An engine lid has latches only at its rear. Its nose is held by this part, which slides backward under a fixed bar as the lid goes on.

Datum: middle of the fixed bar, on its underside; forward and up positive, in mm.

- Fixed bar: flat, 40 wide fore and aft. Its underside is level for 48.5 each side of centre, then bends down at 45° toward both sides of the machine.
- Lid: plastic, 4 thick. Two M6 screws enter from above, 34 each side of centre and 75 ahead of the datum. The part is screwed on before the lid is fitted; after that they can't be reached from below.
- Between lid and part lie sponge rubber washers, squeezed to 5.5 thick. The part's top there is about 9 below the datum and slopes down about 34° toward the nose.
- The lid is fitted blind, by one person.
- Load: 200 N upward at the nose.
- Vibration, heat and rain. 200 a year.

The hook must reach back from the screws to the bar and slip under it unseen. A strip of sheet with three bends does this: one of 34° from the lid's slope to level, one of 15° down at the tail as a lead-in, and one of 13° up at the nose, which bears against the lid. The level part lies against the bar's underside over its front 12 mm; behind that the tail drops 6 mm, so it finds its way under.

I use 4 mm S235, laser-cut and folded. The M6 threads are tapped into the sheet, since nobody can hold a nut there once the lid is on, and 4 mm gives four turns. The hook is painted against the rain, and the screws are set in threadlocker against vibration.

At 92 mm wide it carries both screws, keeps the lid from twisting and stays 2.5 mm inside the bar's bends. The screws stand square to the lid's slope and cross the part 72 mm ahead of the datum, so the bar can bear as far as 64 mm behind them. There 200 N makes 12.8 Nm, and across the two holes the stress is 60 MPa.

Both screws stand in one row on soft washers, so the hook tips about them until its nose meets the lid. A flat nose that ends 16 mm past the screws doesn't hold the lid down: 5.5 mm on an arm of 16 mm is 20°, and by then the lid has risen about 18 mm at the bar and the screws have prised at their holes. So the sheet runs 50 mm past the screws, and its last 22 mm rise 5 mm toward the lid. With its upper edge rounded, that leaves a gap of 0.5 mm at the nose, which lets the lid rise 0.6 mm at the bar; a bend 1° too flat adds 0.5 mm. The nose then takes 12.8 Nm / 50 mm = 256 N, and the screws (200 + 256) / 2 = 228 N each.

The lid's inside falls 4° toward both sides, so the nose touches it near its two corners. These are rounded to 10 mm, and the nose's upper edge is rounded to 1 mm before painting, so that the steel doesn't cut into the plastic.

The model, in build123d:

```python
"""Lid hook. Slides back under the fixed bar, here called the front hoop; the lid's latches keep it there.
x is to the right, y forward, z up. The origin is the machine's; the brief's datum is at (0, FRONT_HOOP_Y, under)."""

from functools import cache
from math import acos, radians, sin, sqrt, tan
from build123d import *
from build123d.topology import topo_explore_connected_faces

CUT = Mode.SUBTRACT
SIDES = (-1, 1)  # left, right
RIGHT = (1, 0, 0)
UP = (0, 0, 1)


def outline(points, radius=0):
    """A closed outline; a third number rounds that corner."""
    flat = [Vector(p[0], p[1]) for p in points]
    corners = []
    for k, p in enumerate(points):
        r = p[2] if len(p) > 2 else radius
        u, v = (flat[k - 1] - flat[k]).normalized(), (flat[(k + 1) % len(flat)] - flat[k]).normalized()
        half = radians(u.get_angle(v)) / 2
        a, b = flat[k] + u * (r / tan(half)), flat[k] + v * (r / tan(half))
        corners.append((a, flat[k] + (u + v).normalized() * (r / sin(half) - r) if r else None, b))
    return closed(corners)


def closed(corners):
    """A face bounded by arcs (start, middle, end) and the lines between them."""
    edges = []
    for (a, middle, b), (c, _, _) in zip(corners, corners[1:] + corners[:1]):
        if middle is not None:
            edges.append(Edge.make_three_point_arc(a, middle, b))
        if (Vector(b) - Vector(c)).length > 1e-6:
            edges.append(Edge.make_line(b, c))
    face = Face(Wire(edges))
    return face if face.normal_at().Z > 0 else -face


def folded(path, t, radius):
    """The section of a bent sheet: path is one face, the metal lies to its left; a third number is that bend's inside radius."""
    flat = [Vector(p[0], p[1]) for p in path]
    ways = [(b - a).normalized() for a, b in zip(flat, flat[1:])]
    near, far = [], []
    for k, p in enumerate(flat):
        u, v = ways[max(k - 1, 0)], ways[min(k, len(ways) - 1)]
        q = p + Vector(-u.Y - v.Y, u.X + v.X) * (t / (1 + u.dot(v)))
        r, left = path[k][2] if len(path[k]) > 2 else radius, u.cross(v).Z > 0
        bent = 0 < k < len(ways)
        near.append((p.X, p.Y, bent * (r + t * left)))
        far.append((q.X, q.Y, bent * (r + t * (not left))))
    return outline(near + far[::-1])


def slab(face, z0, z1, mode=Mode.ADD, on=Plane.XY):
    """Extrudes a sketch between two heights."""
    extrude(on.offset(z0) * face, z1 - z0, dir=on.z_dir, mode=mode)


def rounds(d, z0, z1, at=((0, 0),), mode=Mode.ADD, on=Plane.XY):
    """Round bosses."""
    add([Solid.make_cylinder(d / 2, z1 - z0, Plane(on.from_local_coords((*p, z0)), on.x_dir, on.z_dir)) for p in at], mode=mode)


def holes(d, z0, z1, at=((0, 0),), on=Plane.XY):
    rounds(d, z0, z1, at, CUT, on)


def facing(at, way):
    """Places a piece with its z along way."""
    return Plane(at, (0, 1, 0) if abs(Vector(way).X) > 0.9 else Vector(1, 0, 0) - Vector(way).normalized() * Vector(way).normalized().X, way).location


SKIN = 4
WAIST, SIDE_R, HOOD_FOOT = 560, 1400, 340  # height of the widest line, radius of the sides
HOOD_ROWS = [(-320, 242, 862, 24, 895), (0, 260, 870, 27, 918), (320, 273, 856, 31, 921), (640, 276, 833, 35, 907),
             (960, 270, 803, 39, 882), (1280, 254, 762, 38, 836), (1600, 226, 700, 34, 756)]  # y, half width, shoulder, rise of its bevel, crown
BEVEL = 52
FRONT_HOOP_Y = 1150
LID_PADS, LID_SCREWS = [(s * 34, FRONT_HOOP_Y) for s in SIDES], [(s * 34, FRONT_HOOP_Y + 75) for s in SIDES]


def hood_section(y, half, shoulder, rise, crown, inset):
    side = lambda z: half - SIDE_R + sqrt(SIDE_R**2 - (z - WAIST) ** 2)
    foot, edge, top = (side(HOOD_FOOT), HOOD_FOOT), (side(shoulder), shoulder), (side(shoulder) - BEVEL, shoulder + rise)
    with BuildSketch() as section:
        with BuildLine():
            for s in SIDES:
                ThreePointArc((s * foot[0], foot[1]), (s * half, WAIST), (s * edge[0], edge[1]))
                Line((s * edge[0], edge[1]), (s * top[0], top[1]))
            ThreePointArc(top, (0, crown), (-top[0], top[1]))
            Line(foot, (-foot[0], foot[1]))
        make_face()
        fillet(section.vertices().filter_by_position(Axis.Y, shoulder + rise - 1, crown), 60)
        fillet(section.vertices().filter_by_position(Axis.Y, shoulder - 1, shoulder + 1), 24)
    wire = section.face().outer_wire()
    return Plane.XZ.offset(-y) * (wire.offset_2d(-inset, Kind.INTERSECTION) if inset else wire)


def faceted(planes, inset):
    """What is left of a block behind the facets (point, outward normal), each with its mirror image."""
    solid = Solid.make_box(800, 2400, 800, Plane((-400, -600, 250)))
    for point, normal in planes:
        for s in SIDES if normal[0] else (1,):
            n = Vector(s * normal[0], *normal[1:]).normalized()
            solid = solid.split(Plane(Vector(s * point[0], *point[1:]) - n * inset, z_dir=n), Keep.BOTTOM)
    return solid


TAIL_FACETS = [((0, -268, 778), (0, -1, 0.06)), ((128, -268, 778), (0.4, -1, 0.06)), ((207, -236, 778), (1, -0.2, 0.16)),
               ((0, -268, 778), (0, -1, 1.02)), ((128, -268, 778), (0.4, -1, 1.02))]
NOSE_FACETS = [((0, 1372, 600), (0.12, 1, 0.04)), ((150, 1354, 600), (0.6, 1, 0.04)), ((0, 1366, 750), (0.12, 1, 1.5))]


def creases(solid, keep):
    """The edges at which two faces meet at an angle."""
    found = []
    for edge in solid.edges():
        middle = edge @ 0.5
        if keep(middle):
            a, b = (Face(f) for f in topo_explore_connected_faces(edge, solid))
            if abs(a.normal_at(middle).dot(b.normal_at(middle))) < 0.9995:
                found.append(edge)
    return found


@cache
def hood_body(inset):
    """The hood as one solid; with an inset, the room inside it."""
    solid = Solid.make_loft([hood_section(*row, inset) for row in HOOD_ROWS])
    solid = (solid & faceted(TAIL_FACETS + NOSE_FACETS, inset)).solid()
    return solid.fillet(24 - inset, creases(solid, lambda p: p.Z > HOOD_FOOT + 5))


def on_hood(point, way, inset=0):
    """Where a line from inside leaves the skin, and the skin's normal there."""
    return max(hood_body(inset).find_intersection_points(Axis(point, way)), key=lambda hit: hit[0].dot(Vector(way)))


def under_hood(at):
    """The plane that touches the inside of the crown over (x, y)."""
    return Plane(facing(*on_hood((*at, 700), UP, SKIN)))


def hook_seat():
    """The top of the hook, a squeezed pad below the lid's nose."""
    skin = under_hood(LID_SCREWS[1])
    return Plane((0, skin.origin.Y, skin.origin.Z), RIGHT, (0, skin.z_dir.Y, skin.z_dir.Z)).offset(0.5 - PAD_T)


BAR_T = 6
PAD_T = 6


def hoop_top(screws):
    point, normal = on_hood((*screws[1], 700), UP, SKIN)
    return round(point.Z - PAD_T + 1 - 9 * tan(acos(normal.Z)))


seat, under = hook_seat(), hoop_top(LID_PADS) - BAR_T
knee = tuple(seat.from_local_coords((0, (under - seat.origin.Z) / seat.y_dir.Z)))[1:]
heel, nose = (tuple(seat.from_local_coords((0, *p)))[1:] for p in ((28, 0), (50, PAD_T - 1)))  # ahead of the screws the nose rises to bear on the lid
with BuildPart() as hook:
    slab(folded([nose, heel, knee, (FRONT_HOOP_Y + 8, under), (FRONT_HOOP_Y - 14, under - 6)], 4, 4), -46, 46, on=Plane.YZ)
    fillet(hook.faces().sort_by(Axis.Y)[-1].edges().sort_by(SortBy.LENGTH)[:2], 10)  # the nose's corners; its upper edge is rounded to 1 before painting
    holes(6, -4, 0, [(x, 0) for x, _ in LID_SCREWS], seat)

result = hook.part
```
